This lid closes a welded hydraulic tank, 346 × 700 mm outside with 3 mm walls, and carries everything that enters from above. From the tank's centre, x across and y along, a filler sits at (72, −80) and a drain manifold at (−93, 280); each needs a 60 mm opening and three M6 screws on an 84 mm circle. The return filter at (72, 140) needs a 130 mm opening and four M8 bolts on 170. A gasketed clean-out cover, 312 × 182 mm, is centred at (0, −245). Its twelve M6 screws lie round a 288 × 158 mm rectangle, and an arm must pass beneath it. The vehicle shakes, the inside can't be reached with a spanner once welded, and 40 lids a year are needed.

With no access for nuts, the plate itself must hold the threads. That sets its thickness: 6 mm gives the M6 screws one diameter of thread. The M8 filter bolts get only three quarters of a diameter, so their tightening torque has to be limited.

The lid is S235, which welds to the tank. All openings and thread core holes are laser-cut in one setting, then tapped.

At 356 × 710 mm it overhangs the walls by 5 mm all round, a ledge for the outside fillet weld. The clean-out opening is 260 × 130 mm with 25 mm corners. It lets an arm in and leaves 14 mm from its edges to the screw centres, enough land for the gasket.

The part in build123d (millimetres):

```python
"""Oil tank lid."""

import math
from build123d import *

Z = Vector(0, 0, 1)
TANK = (346, 700, 690)
TANK_LID_T = 6
OIL_PORTS_AT = ((72, -80), (-93, 280))
FUEL_PORTS_AT = ((72, -180), (72, 240))
PORT_D = 60
PORT_PCD = 84
FILTER_AT, FILTER_PORT, FILTER_PCD = (72, 140), 130, 170
CLEAN_OUT_AT = (0, -245)
CLEAN_OUT = (260, 130)
CLEAN_OUT_SCREWS = [(u, v) for u in (-144, -72, 0, 72, 144) for v in (-79, 0, 79) if v or abs(u) > 100]


def ring_of(pcd, count, start=0):
    return [(pcd / 2 * math.cos(a), pcd / 2 * math.sin(a)) for a in (math.radians(start + 360 * k / count) for k in range(count))]


def polygon(points, r=0):
    face = Face(Wire.make_polygon([Vector(*p) for p in points]))
    return face.fillet_2d(r, face.vertices()) if r else face


def oblong(w, h, r=0, centre=(0, 0)):
    return polygon([(centre[0] + a * w / 2, centre[1] + b * h / 2) for a, b in ((-1, -1), (1, -1), (1, 1), (-1, 1))], r)


def disc(d, centre=(0, 0)):
    return Face(Wire.make_circle(d / 2, Plane((*centre, 0))))


def plate(outline, t, drilled=(), windows=(), edge=0):
    """A flat piece, centred on its thickness. drilled: (points, diameter) pairs. edge breaks outline and windows on both faces."""
    with BuildPart() as part:
        face = Face(outline.outer_wire(), [*(disc(d, p).outer_wire() for points, d in drilled for p in points), *(w.outer_wire() for w in windows)])
        extrude(Pos(0, 0, -t / 2) * face, amount=t, dir=Z)
        if edge:
            chamfer([e for side in part.faces().filter_by(Plane.XY) for e in side.edges() if not e.is_closed], edge)
    return part.part


shifted = lambda points, by: [(u + by[0], v + by[1]) for u, v in points]
OIL_PORT_SCREWS, FUEL_PORT_SCREWS = ([p for port in ports for p in shifted(ring_of(PORT_PCD, 3), port)] for ports in (OIL_PORTS_AT, FUEL_PORTS_AT))
FILTER_BOLTS = ring_of(FILTER_PCD, 4, 45)

drilled = [(OIL_PORTS_AT, PORT_D), (OIL_PORT_SCREWS + shifted(CLEAN_OUT_SCREWS, CLEAN_OUT_AT), 6), ([FILTER_AT], FILTER_PORT), (shifted(FILTER_BOLTS, FILTER_AT), 8)]

result = plate(oblong(TANK[0] + 10, TANK[1] + 10, 8), TANK_LID_T, drilled, [oblong(*CLEAN_OUT, 25, CLEAN_OUT_AT)])
```
